Design the upright plate that closes each end of the vehicle's flooded frame and carries three instruments. Datum: middle of the floor's top face, y across, z up.

It stands between two aluminium side plates whose faces are 708 mm apart, and between an aluminium floor and roof 300 mm apart. The instruments centre on (±45, 220) and (0, 80) and together span y ±80. Each has M6 threads 24 mm above and below its centre, with a 16 mm plug between them.

Two thruster jets, 170 mm across, pass this plane at 45° in plan, centred on y ±175, z 141. They should meet as little metal as possible. The crane lifts the frame by posts centred 45 mm outboard of the plate's mid-plane, with up to 7.9 kN at each. It lives in seawater. We need four a year.

The plate has to tie four neighbours together, yet let two jets through. It is 12 mm 5052-H32, which welds to the aluminium round it and resists seawater once painted. Laser cutting suits four flat pieces a year; the screw holes are drilled afterwards.

It fills the opening, 708 × 300 mm, so all four edges can be welded. Two windows of 230 × 240 mm, with 40 mm corners, sit at y ±210. At 45° a jet covers y 55 to 295, and the window runs from 95 to 325, so the middle strip still cuts off the jet's inner 40 mm. I accept that, because the 190 mm strip carries the instruments. About 30 mm of plate remains round the outside of the windows as a frame. They also take out some 3.5 kg.

Each instrument gets a 20 mm hole for its plug and two 6.6 mm holes for M6 screws from behind.

The model, in build123d:

```python
"""Bulkhead, drawn lying flat: x is the brief's y, y is its z, and z runs through the thickness from the inboard face outward."""

import math
from collections import namedtuple
from build123d import *

CLEARANCE = {3: 3.4, 4: 4.5, 5: 5.5, 6: 6.6, 8: 9, 10: 11, 16: 17.5}  # ISO 273 medium
TAP_DRILL = {(3, 0.5): 2.5, (4, 0.7): 3.3, (5, 0.8): 4.2, (6, 1): 5, (8, 1.25): 6.8, (10, 1.5): 8.5, (12, 1): 11, (16, 1.5): 14.5, (16, 2): 14, (20, 1.5): 18.5, (20, 2.5): 17.5, (36, 1.5): 34.5}
DRILL_POINT = 118
UP = (0, 0, 1)
Hole = namedtuple("Hole", "at along d deep through pitch thread cbore csk seat reamed", defaults=(True, 0, 0, 0, 0, 0, False))


def clear(spots, along, size, wall, cbore=0, seat=0):
    return [Hole(tuple(p), along, CLEARANCE[size], wall, cbore=cbore, seat=seat) for p in spots]


FLOOR_Z, PLATE, BAY_H = 433, 12, 300
BAY_Z = FLOOR_Z + PLATE
GIRDER_Y = 360
WINDOW_R = 40
SENSOR_SPAN, STUB_HOLE = 24, 20  # every sensor has two screws and a plug between them
SENSOR_SEATS = [(45, BAY_Z + 220), (-45, BAY_Z + 220), (0, BAY_Z + 80)]  # y, z of each instrument; z counts from the vehicle's zero, BAY_Z under the floor's top face
BULKHEAD_HOLES = [clear([(y, z - BAY_Z + s * SENSOR_SPAN, 0) for s in (1, -1)], UP, 6, PLATE) for y, z in SENSOR_SEATS]


def segments(points):
    """Lines (start, end) and arcs (start, end, centre) round an outline."""
    knots = []
    for k, p in enumerate(points):
        here = Vector(p[:2])
        back, on = ((Vector(q[:2]) - here).normalized() for q in (points[k - 1], points[(k + 1) % len(points)]))
        half = math.acos(max(-1, min(1, back.dot(on)))) / 2
        leg = p[3] / math.tan(half) if len(p) > 3 else p[2] if len(p) > 2 else 0
        knots.append((here + back * leg, here + on * leg, *([here + (back + on).normalized() * (p[3] / math.sin(half))] if len(p) > 3 else [])))
    runs = [run for k, knot in enumerate(knots) for run in (knot, (knot[1], knots[(k + 1) % len(knots)][0]))]
    return [run for run in runs if (run[0] - run[1]).length > 1e-6]


def outline(points, plane=Plane.XY):
    edges = []
    for a, b, *centre in segments(points):
        middle = centre and centre[0] + ((a + b) / 2 - centre[0]).normalized() * (a - centre[0]).length
        edges.append(Edge.make_three_point_arc(a, middle, b) if centre else Edge.make_line(a, b))
    return plane.location * Face(Wire(edges))


def drill(holes):
    """Drills, taps, counterbores and countersinks; threads stay plain at their major diameter."""
    cutters = []
    for h in holes:
        r, core = h.d / 2, (TAP_DRILL[h.d, h.pitch] if h.pitch else h.d) / 2
        above = 0 if h.csk else -1.5
        mouth = [(h.cbore / 2, above), (h.cbore / 2, h.seat), (r, h.seat)] if h.cbore else [(h.csk / 2, 0), (r, h.csk / 2 - r)] if h.csk else [(r, above)]
        shank = [(r, h.thread), (core, h.thread), (core, h.deep)] if 0 < h.thread < h.deep else [(r, h.deep)]
        point = 0 if h.through else core / math.tan(math.radians(DRILL_POINT / 2))
        cutter = Solid.revolve(outline([(0, above), *mouth, *shank, (0, h.deep + point)], Plane.XZ), 360, Axis.Z)
        cutters.append(cutter.moved(Plane(h.at, z_dir=h.along).location))
    add(cutters, mode=Mode.SUBTRACT)


with BuildPart() as piece:
    with BuildSketch():
        Rectangle(2 * GIRDER_Y - PLATE, BAY_H, align=(Align.CENTER, Align.MIN))
        with Locations([(s * 210, BAY_H / 2) for s in (1, -1)]):
            RectangleRounded(230, 240, WINDOW_R, mode=Mode.SUBTRACT)
        with Locations([(y, z - BAY_Z) for y, z in SENSOR_SEATS]):
            Circle(STUB_HOLE / 2, mode=Mode.SUBTRACT)
    extrude(amount=PLATE)
    drill([h for holes in BULKHEAD_HOLES for h in holes])

result = piece.part
```
